- Job: sets the tension of a toothed belt. It lies in a pack under the foot of the return pulley's fork, and taking one out lets the fork move down and tightens the belt.
- Fork foot: 64 × 36 mm, flat. Measured along its length from the belt's middle, it reaches from −28 to +36 mm.
- Two M6 screws pass through the pack at −7 and +15 mm, on the foot's centre line, and draw the foot down.
- Below: a profile face 40 mm wide with an 8 mm slot under the screws.
- Adjustment: 4 mm of pulley movement in equal steps of 1 mm. A separate piece gives the half step.
- Belt tension is about 500 N in each run, so the fork pulls on its screws with 1,000 N.
- It must come out with the screws loosened but still in place. One long side is free.
- Wet, dirty barn air.
- 160 a year.

The shim has to leave past two screws that stay put, yet must not slip out while it is clamped. A plain open slot allows the first but not the second. I cut two hooked slots, 7 mm wide for M6. Each enters from one long edge, reaches the centre line and turns 7 mm along it to the screw. With the screws loose, the shim is pushed 7 mm along and then pulled out sideways.

The outline matches the foot, 64 × 36 mm, so the pack supports it on both sides of the profile's slot. The narrowest metal between the two hooks is 8 mm.

Stock sheet of 1 mm sets the step directly, and four make up the range. Stainless 304 won't rust the pack together. The flat shape is laser-cut, then tumbled, because a burr would hold the shims apart and spoil the step. The corners have a 3 mm radius for the fingers that pull it.

The model, in build123d:

```python
"""Belt shim. Hooks round the screws: once they are loosened, it is pushed along and pulled out to the side."""

import math
from build123d import *

PULLEY_LOW = -14.5
PULLEY_HIGH = 22.5
CHEEK_T = 10
CHEEK_W = 36
CHEEK_AT = (PULLEY_LOW - 0.5 - CHEEK_T / 2, PULLEY_HIGH + 0.5 + CHEEK_T / 2)
BASE_SCREWS = (-7, 15)
SHIM_T = 1
SHIM_HOOK = 7
CUT = Mode.SUBTRACT


def polygon(*corners):
    """A face through corners (x, y) or (x, y, radius)."""
    ends = []
    for before, corner, after in zip(corners[-1:] + corners[:-1], corners, corners[1:] + corners[:1]):
        here, radius = Vector(corner[:2]), corner[2] if len(corner) > 2 else 0
        back, on = (Vector(before[:2]) - here).normalized(), (Vector(after[:2]) - here).normalized()
        half = math.radians(back.get_angle(on)) / 2
        reach = radius / math.tan(half)
        crown = here + (back + on).normalized() * (radius / math.sin(half) - radius) if radius else None
        ends.append((here + back * reach, crown, here + on * reach))
    return closed(ends)


def closed(ends):
    edges = []
    for (first, crown, last), following in zip(ends, ends[1:] + ends[:1]):
        if crown is not None:
            edges.append(Edge.make_three_point_arc(first, crown, last))
        if (following[0] - last).length > 1e-6:
            edges.append(Edge.make_line(last, following[0]))
    face = Face(Wire(edges))
    return face if face.normal_at().Z > 0 else -face


BASE_ENDS = (CHEEK_AT[0] - CHEEK_T + 2, CHEEK_AT[1] + CHEEK_T - 2)
t = SHIM_T

(low, high), half = BASE_ENDS, CHEEK_W / 2
with BuildPart() as shim:
    with BuildSketch():
        add(polygon((low, -half, 3), (high, -half, 3), (high, half, 3), (low, half, 3)))
        with Locations(*((x - SHIM_HOOK, -half) for x in BASE_SCREWS)):
            SlotCenterToCenter(CHEEK_W, 7, rotation=90, mode=CUT)
        with Locations(*((x - SHIM_HOOK / 2, 0) for x in BASE_SCREWS)):
            SlotCenterToCenter(SHIM_HOOK, 7, mode=CUT)
    extrude(amount=t)

result = shim.part
```
